Background: a rod moves to and fro to work two gripper jaws under water. This part connects the rod's end to the pin that drives both jaws.

Datum: the pin's axis, distances rearward along the rod.

- Pin: 4.93 mm, with 24.3 mm between head and clip.
- Two jaw heels lie on the middle of the pin, 8.0 mm thick together. They swing, and reach back as far as 12.0 mm.
- Rod: 7.97 mm, end face at 19.5 mm, with an M4 thread 8.5 mm deep in its end.
- The part slides in a slot 11 mm wide. The slot's end wall comes as near as 24.8 mm, with 2.3 mm radii in its corners.
- Force: 1,060 N, pull or push.
- Sea water all round.
- Make 800 a year.

A fork with flat sides and one cross hole is milling work, so I cut it from 6061-T6 and hard anodise it, since it slides beside the yoke's walls.

Width is 10.6 mm, 0.2 mm clear of the slot on each side, and height is 24 mm to fill the pin's grip. The gap is 8.4 mm for 8.0 mm of heels and 12.5 mm deep, 0.5 mm beyond where they reach. Each arm is 7.8 mm thick, so beside the pin hole 1,060 N gives 1,060 / (2 × 7.8 × 5.6) = 12 MPa.

The rod enters a close 3.5 mm socket, which centres it. One M4 screw through a 3 mm web holds it, with its head sunk flush with the fork's floor. In a pull the screw carries everything, 1,060 / 8.8 = 120 MPa, well within stainless steel. The back ends at 23 mm, with its corners bevelled 1.5 × 0.5 mm to clear the slot's radii.

The part in build123d (millimetres):

```python
"""Clevis."""

from build123d import *

BREAK = 0.3  # small edges
CLEARANCE = {2: 2.4, 2.5: 2.9, 3: 3.4, 4: 4.5}  # ISO 273 medium
JAW_THICK = 8
PIN_D = 5
YOKE_HEIGHT = 24
CLEVIS_SLOT = 11
CLEVIS_WIDTH, CLEVIS_BACK = CLEVIS_SLOT - 0.4, 23  # back from the drive pin
CLEVIS_BEVEL_LENGTH, CLEVIS_BEVEL = 1.5, 0.5  # its back corners clear the round corners of the yoke's slot when the jaws press
FORK_GAP, FORK_DEPTH = JAW_THICK + 0.4, 12.5
CLEVIS_SOCKET = 3.5
CLEVIS_WEB = 3
CLEVIS_COUNTERBORE = 7.5
ROD_D = 8
CLEVIS_SOCKET_D = ROD_D + 0.05  # H7 once it is hard anodised
CLEVIS_SIDE = [(0, CLEVIS_WIDTH / 2), (CLEVIS_BACK - CLEVIS_BEVEL_LENGTH, CLEVIS_WIDTH / 2), (CLEVIS_BACK, CLEVIS_WIDTH / 2 - CLEVIS_BEVEL)]
CLEVIS_BODY = [*[(x, -y) for x, y in CLEVIS_SIDE], *CLEVIS_SIDE[::-1]]

with BuildPart() as clevis:
    with BuildSketch():
        Circle(CLEVIS_WIDTH / 2)
        Polygon(*CLEVIS_BODY, align=None)
        Circle(PIN_D / 2, mode=Mode.SUBTRACT)  # H7
    extrude(amount=YOKE_HEIGHT / 2, both=True)
    chamfer([e for e in clevis.edges().filter_by(GeomType.CIRCLE) if e.is_closed], BREAK)
    with Locations((FORK_DEPTH, 0, 0)):
        Box(CLEVIS_BACK, CLEVIS_SLOT, FORK_GAP, align=(Align.MAX, Align.CENTER, Align.CENTER), mode=Mode.SUBTRACT)
    with Locations(Plane.ZY.offset(-FORK_DEPTH)):
        CounterBoreHole(CLEARANCE[4] / 2, CLEVIS_COUNTERBORE / 2, CLEVIS_BACK - CLEVIS_SOCKET - CLEVIS_WEB - FORK_DEPTH, CLEVIS_BACK)
    with Locations(Plane.YZ.offset(CLEVIS_BACK)):
        CounterSinkHole(CLEVIS_SOCKET_D / 2, CLEVIS_SOCKET_D / 2 + BREAK, CLEVIS_SOCKET, 90)  # socket for the rod

result = clevis.part
```
